In a drone's outer-rotor motor, this piece joins shaft, magnet ring and propeller, and turns at up to about 4,100 rpm. Heights run from a plane 10 mm below the propeller's seat: the 10 mm shaft, 10.03 mm at the seat that is pressed into this piece, has a 13 mm head from 8 to 9.5 mm and above it a 6 mm pin that centres the propeller through a bush, the bearing's inner ring (13.8 mm across) must be pressed at -1.5, the magnet ring (83 bore, 86 outside) ends at 2.5, and the fixed coils reach up to -1. The propeller's hub is 36 mm across, with four M3 screws on a 20 mm circle that enter by 5 mm. Thrust is 100 N and peak torque 3.7 N m, cooling air should pass through, and 1,200 are needed a year.

Magnets, shaft and propeller must run true to each other, so I turn the bell from 6061-T6 bar and mill the windows afterwards.

A 13 mm heel reaches down to the bearing and touches only its inner ring. An 82.96 mm spigot centres the magnet ring, with 0.04 mm for retaining compound, and a 1 mm rim covers the ring's end. The rest of the underside stays 1 mm above the coils. A 14 mm recess sinks the shaft's head below the propeller's seat.

Ten windows open the disc to air and leave spokes 3.5 mm wide. At peak torque each spoke takes 3.7 / (10 x 0.0395) = 9.4 N at its outer end. Over 21.5 mm, held at both ends, that gives about 14 MPa. The web thickens from 3.5 mm at the rim to 6.5 at the hub. Four 5.5 mm holes lighten the hub between the screws.

The model, in build123d:

```python
"""Motor bell."""

import math
from build123d import *

def sin(degrees):
    return math.sin(math.radians(degrees))


def cos(degrees):
    return math.cos(math.radians(degrees))


SQUARE = (0, 90, 180, 270)
DIAGONALS = (45, 135, 225, 315)
LEAD_IN = 0.5
POST_CIRCLE = 75
BASE_CIRCLE = 39
BEARING_BORE = 10
STATOR_D = 78
AIR_GAP = 0.5
MAGNET_T = 2
MOTOR_D = 86
YOKE_BORE = STATOR_D + 2 * (AIR_GAP + MAGNET_T)
SEAT_PLAY = 0.04  # for retaining compound
BELL_HEEL_D, BELL_HEEL = 13, 1.5
BELL_SPIGOT, BELL_RIM, BELL_CROWN, BELL_H, BELL_HUB_D = 2.5, 3.5, 6.5, 10, 32
SPOKES, BELL_SPOKE_W, BELL_WINDOW_R, BELL_WINDOW_CORNER = 10, 3.5, (18, 39.5), 2.2
BELL_HOLE_D, BELL_HOLE_CIRCLE = 5.5, 23.5  # they lighten the hub, under the propeller
SHAFT_HEAD_D = 13
SHAFT_HEAD_Z = 8
PROP_CIRCLE = 20


def half_section(points):
    """A closed outline of (radius, z) points, to be revolved about z."""
    with BuildSketch(Plane.XZ) as section:
        with BuildLine():
            Polyline(*points, close=True)
        make_face()
    return section.sketch


def on_circle(diameter, angles):
    return [(diameter / 2 * cos(a), diameter / 2 * sin(a)) for a in angles]


POST_HOLES, BASE_HOLES, PROP_HOLES = (on_circle(d, DIAGONALS) for d in (POST_CIRCLE, BASE_CIRCLE, PROP_CIRCLE))
BELL_HOLES = on_circle(BELL_HOLE_CIRCLE, SQUARE)


def bell_window():
    with BuildSketch() as window:
        Circle(BELL_WINDOW_R[1])
        Circle(BELL_WINDOW_R[0], mode=Mode.SUBTRACT)
        apex = BELL_SPOKE_W / 2 / sin(180 / SPOKES)
        Polygon((apex, 0), *[(apex + MOTOR_D * cos(180 / SPOKES), side * MOTOR_D * sin(180 / SPOKES)) for side in (-1, 1)], align=None, mode=Mode.INTERSECT)
        fillet(window.vertices().filter_by(lambda v: abs(v.Y) > 1), BELL_WINDOW_CORNER)
    return window.sketch


spigot, bore, window = (YOKE_BORE - SEAT_PLAY) / 2, BEARING_BORE / 2, bell_window()
with BuildPart() as bell:
    revolve(half_section([
        (bore, -BELL_HEEL), (BELL_HEEL_D / 2, -BELL_HEEL), (BELL_HEEL_D / 2, 0), (spigot - LEAD_IN, 0), (spigot, LEAD_IN), (spigot, BELL_SPIGOT), (MOTOR_D / 2, BELL_SPIGOT),
        (MOTOR_D / 2, BELL_RIM), (BELL_WINDOW_R[1], BELL_RIM), (BELL_HUB_D / 2, BELL_CROWN), (BELL_HUB_D / 2, BELL_H), (SHAFT_HEAD_D / 2 + 0.5, BELL_H),
        (SHAFT_HEAD_D / 2 + 0.5, SHAFT_HEAD_Z), (bore + LEAD_IN, SHAFT_HEAD_Z), (bore, SHAFT_HEAD_Z - LEAD_IN)]), Axis.Z)
    with BuildSketch():
        with PolarLocations(0, SPOKES):
            add(window)
    extrude(amount=BELL_H, mode=Mode.SUBTRACT)
    with Locations(*PROP_HOLES):
        Hole(3 / 2)
    with Locations(*BELL_HOLES):
        Hole(BELL_HOLE_D / 2)

result = bell.part
```
